- Job: brace between a leg and its foot plate, on the floor track of a palletizing robot.
- Datum: middle of the leg's outer face, at the plate's upper side.
- Leg: flat face 200 mm wide, upright, 6 mm wall. Foot plate: 20 mm thick, 270 mm wide, reaching 90 mm out from that face.
- Two braces per foot, centred 62 mm to either side of the datum.
- Keep clear of nuts 55 mm out: an M16 with a 30 mm washer in the middle, and M20 nuts 100 mm to either side. Spanners must get on.
- Load: up to 15 kN on the foot, 55 mm out from the leg, shared by the two braces.
- Fertiliser dust and hosing; paint does not last.
- 4,000 a year.

Each brace takes 7.5 kN at 55 mm, about 410 N·m. A flat plate standing on edge does this with little metal. At the leg it is 150 mm high and 8 mm thick, so the bending stress is 412,000 / (8 × 150² / 6) = 14 MPa. Stiffness of the foot matters more than strength here.

The material is 304, which welds well and lives without paint. Laser cutting gives the finished outline in one step, with no holes and no bends.

The foot of the brace is 70 mm long and stops 20 mm short of the plate's edge, which leaves room to carry the weld round its end. The outer edge rises 30 mm and then slopes to an 18 mm top, so no thin point burns away in welding. The corners at both ends of the slope have a 4 mm radius.

At 8 mm thick it stands 43 mm clear of the middle washer and about 17 mm clear of the M20 nuts' corners.

CAD program (CadQuery, mm):

```python
"""Foot gusset, drawn lying flat: x runs out from the leg, y up the leg, z through the thickness.

The origin is the brace's own corner between leg and foot plate, on one of its sides, not the middle of the leg's face.
"""

import cadquery as cq

GUSSET = (70, 150)
GUSSET_THICK = 8


def brace(w, h):
    return (
        cq.Workplane("XY")
        .polyline([(0, 0), (w, 0), (w, 30), (18, h), (0, h)])
        .close()
        .extrude(GUSSET_THICK)
        .edges("|Z and (not <X) and (not <Y)")
        .fillet(4)
    )


result = brace(*GUSSET)
```
